The oven stands on a rectangular plinth, 880 mm wide and 1,255 mm deep outside. Please design its crosswise member; the same piece serves front and rear. The side members are 50.8 mm square tube with their ends cut at 45°, and yours has to meet that cut all round, level above and below.

A 60 mm square castor pad sits under each corner, centred 42 mm in from the side and 45 mm in from the outer face. At the rear, two posts of 50.8 × 25.4 mm stand on the member, their middles 27 mm in from the sides. The worst-loaded castor bears 285 kg, and its wheel can swing 39 mm off the swivel's axis.

The vacuum pump is slid out over the rear member, so nothing may stand above its top. The oven is used indoors. We build 60 ovens a year, which takes 120 pieces.

This member closes a mitred frame and takes its load at the corners. Square tube of mild steel S235, 50.8 mm with a 3 mm wall, carries on the section of the sides. It is sawn at 45° at both ends, 880 mm over the long face and 778.4 mm over the short one, and coated with the welded frame.

The mitre leaves no open tube end at the corner. The castor pad lies across the joint, so its load enters both tubes.

Take the full castor load at the rear, with the wheel swung inward. Its lever to the post's middle is 42 + 39 − 27 = 54 mm, which gives 2,800 N × 54 / 8,330 mm³ = 18 N/mm², against a yield of 235.

There are no holes or brackets, so the top stays clear for the pump. The piece is symmetrical, and turning it round makes a front member into a rear one.

The model, in CadQuery:

```python
"""Plinth end."""

import cadquery as cq

TUBE = 50.8
BASE_WALL = 3
WIDTH = 880


def box_tube(length, width, height, wall):
    """A tube along x, centred on the origin."""
    outer = cq.Workplane("XY").box(length, width, height).edges("|X").fillet(wall + 1)
    inner = cq.Workplane("XY").box(length, width - 2 * wall, height - 2 * wall).edges("|X").fillet(1)
    return outer.cut(inner)


length = WIDTH

mitres = (
    cq.Workplane("XY")
    .polyline([(-length / 2, 0), (length / 2, 0), (length / 2 - TUBE, TUBE), (TUBE - length / 2, TUBE)])
    .close()
    .extrude(TUBE)
)

tube = box_tube(length, TUBE, TUBE, BASE_WALL).translate((0, TUBE / 2, TUBE / 2)).intersect(mitres)

result = tube
```
